Design the plate that closes each end of a pallet cart's welded hull; 400 a year. Datum: midline x 0, floor z 0, mm.

- Side plates: outer faces x ±420. Belly underside z 5.
- Inner walls: 8 thick, from x ±255 outward, each bringing 3.8 kN; tenons 20 high, 6 long, at z 32.
- Guide rollers 64 x 28 on upright axes at x ±470, from z 80, between welded lugs.
- Outside threads: M10 eyes (±233, 134); M8 buffers (±456, 53); M5 bumpers x ±130, ±230, ±330, z 47; M4 fascia x ±122, ±367, z 146.
- Inside threads: M4 at x ±36, z 48 (sensor box), 110 and 124 (lasers); M3, 10 deep, at x ±439, ±457, z 136 (corner sensors) and x ±218.3, ±243.7, z 145.5 (pallet sensors).
- Deck: underside z 169, M5 screws at x 0, ±231, 9 behind the plate's outer face.
- Wings: underside z 171; skirts from z 127 up, inside x ±482 to z 146, then leaning in to x ±470 at z 171. Deck and wing lips hang to z 144 at x ±270 to ±280.
- Openings: lasers 46 x 29 at (0, 117); display 45 x 26 at (0, 48); corner sensors 30 x 18 at (±448, 152); panel switches x ±82 to ±325, z 70 to 104, and to 133 inside x ±122.

The plate is mostly a carrier of threads. I take 15.88 mm S235, so an M10 eye gets 1.5 diameters of thread and an M5 deck screw fits into the top edge with 4 mm of steel beside it. Strength follows: 3.8 kN at each wall, 156 mm inboard of the side plates, gives about 600 N m and under 25 MPa, even across the panel openings.

Laser cutting makes the outline, and threads are tapped afterwards. The outline widens above z 32 to ears at x ±492, where the roller lugs are welded, and is cut back to x ±436 between them for the rollers. Slots down to z 141 let the deck and wing lips hang freely. The top edge stays 1.5 mm below the wings.

Two mortises take the wall tenons. They are wider than the walls toward the middle, and only their outer flanks locate, which centres the plate for welding.

The model, in build123d:

```python
"""End plate. X is the brief's x, and Y its z. Z = 0 is the inner face, and Z points out of the hull."""

import math
from build123d import *

T2 = 1.9
T5 = 4.76
T8 = 7.94
T16 = 15.88
END_Y, HULL_X = 540, 420
INSIDE_Y = END_Y - T16
BELLY_Z = T5
WELD_GAP = 0.1
TENON_Z = 32
TENON_H = 20
WALL_X = 255
WALL_OUT = WALL_X + T8
DECK_X = 272
DECK_TOP = 171
DECK_Z = DECK_TOP - T2
DECK_SCREW_Y = 531
SLOT_X = 231
DECK_SCREWS = [(x, s * DECK_SCREW_Y) for s in (-1, 1) for x in (-SLOT_X, 0, SLOT_X)]
WING_TOP = 176
WING_IN = 275.5
SKIRT_X = 487
KNEE_Z = 147
SHOULDER = 65
WING_Z = WING_TOP - T5
SHOULDER_X = SKIRT_X - (WING_TOP - KNEE_Z) / math.tan(math.radians(SHOULDER))
ROLLER_X = 470
ROLLER_Z = 80
ROLLER_H = 28
ROLLER_WASHER = (10.5, 20, 2)  # ISO 7089
FORK_LOW, FORK_HIGH = ROLLER_Z - ROLLER_WASHER[2], ROLLER_Z + ROLLER_H + ROLLER_WASHER[2]
LUG_R = 22
FASCIA_SCREWS = [(x, 146) for x in (-367, -122, 122, 367)]
EYES = [(-233, 134), (233, 134)]
BUFFERS = [(-456, 53), (456, 53)]  # they meet end stops that stand 45 above the rail's ledge, under the guide rollers and their lugs
BUMPERS = [(-230, 47), (230, 47)]
BUMPER_PITCH = 100
BUMPER_SCREWS = [(x + k * BUMPER_PITCH, z) for x, z in BUMPERS for k in (-1, 0, 1)]
LASER_AT, LASER_WINDOW, DISPLAY_AT, DISPLAY_WINDOW, EAR_X = (0, 117), (46, 29), (0, 48), (45, 26), 36
LASER_FOOT = [(EAR_X, -7), (EAR_X, 7)]
CORNER_SENSORS, CORNER_WINDOW, CORNER_SCREWS = [(-448, 152), (448, 152)], (30, 18), [(-9, -16), (9, -16)]
PALLET_SENSORS = [(-SLOT_X, 145.5), (SLOT_X, 145.5)]
SENSOR_HOLE_X = 12.7
UP = (Align.CENTER, Align.CENTER, Align.MIN)


def outline(points, plane=Plane.XY):
    """A sketch through corners (u, v) or (u, v, size): a positive size rounds the corner, a negative one chamfers it."""
    corners = [p[:2] for p in points]
    clockwise = sum(a[0] * b[1] - a[1] * b[0] for a, b in zip(corners, corners[1:] + corners[:1])) < 0
    with BuildSketch(plane) as sketch:
        Polygon(*(corners[::-1] if clockwise else corners), align=None)
        for u, v, size in (p for p in points if len(p) == 3):
            corner = sketch.vertices().sort_by_distance((u, v, 0))[0]
            fillet(corner, size) if size > 0 else chamfer(corner, -size)
    return sketch.sketch


def both_sides(half):
    """The corners of an outline that is symmetric about u = 0."""
    return [*half, *((-p[0], *p[1:]) for p in reversed(half))]


def around(centres, offsets):
    return [(u + du, v + dv) for u, v in centres for du, dv in offsets]


def pair(u, v=0):
    return [(-u, v), (u, v)]


ear, under_wing = ROLLER_X + LUG_R, WING_Z - 1.5
edge = [(HULL_X, BELLY_Z), (HULL_X, 32, 3), (477, 32, 2), (ear, 71), (ear, FORK_LOW), (ROLLER_X - 34, FORK_LOW, 2), (ROLLER_X - 34, FORK_HIGH, 2),
        (ear, FORK_HIGH), (ear, FORK_HIGH + T5), (SKIRT_X - 7, 122), (SKIRT_X - 7, KNEE_Z - 1), (SHOULDER_X - 4.5, under_wing, 5),
        (WING_IN + 7, under_wing, 5), (WING_IN + 7, 141, 3), (DECK_X - 5.5, 141, 3), (DECK_X - 5.5, DECK_Z)]
panel_room = [(82, 70, 6), (325, 70, 6), (325, 104, 6), (122, 104, 6), (122, 133, 4), (82, 133, 4)]
with BuildPart() as part:
    extrude(outline(both_sides(edge)), T16)
    for s in (-1, 1):
        extrude(outline([(s * x, z, r) for x, z, r in panel_room]), T16, mode=Mode.SUBTRACT)
    with BuildSketch():
        for places, size in (([LASER_AT], LASER_WINDOW), ([DISPLAY_AT], DISPLAY_WINDOW), (CORNER_SENSORS, CORNER_WINDOW)):
            with Locations(*places):
                RectangleRounded(*size, 1)
        with Locations(*pair(WALL_OUT + WELD_GAP - T16 / 2, TENON_Z)):  # mortises, whose outer flanks centre the plate
            Rectangle(T16, TENON_H + 2 * WELD_GAP)
    extrude(amount=T16, mode=Mode.SUBTRACT)
    for places, d in ((EYES, 10), (BUFFERS, 8), (BUMPER_SCREWS, 5), (FASCIA_SCREWS, 4), (around([DISPLAY_AT], pair(EAR_X)), 4),
                      (around([LASER_AT], [p for foot in LASER_FOOT for p in pair(*foot)]), 4)):
        with Locations(*places):
            Hole(d / 2)
    with Locations(*around(CORNER_SENSORS, CORNER_SCREWS), *around(PALLET_SENSORS, pair(SENSOR_HOLE_X))):
        Cylinder(3 / 2, 10, align=UP, mode=Mode.SUBTRACT)
    with Locations(*[Plane((x, DECK_Z, y - INSIDE_Y), z_dir=(0, 1, 0)) for x, y in DECK_SCREWS if y > 0]):
        Hole(5 / 2, 13)

result = part.part
```
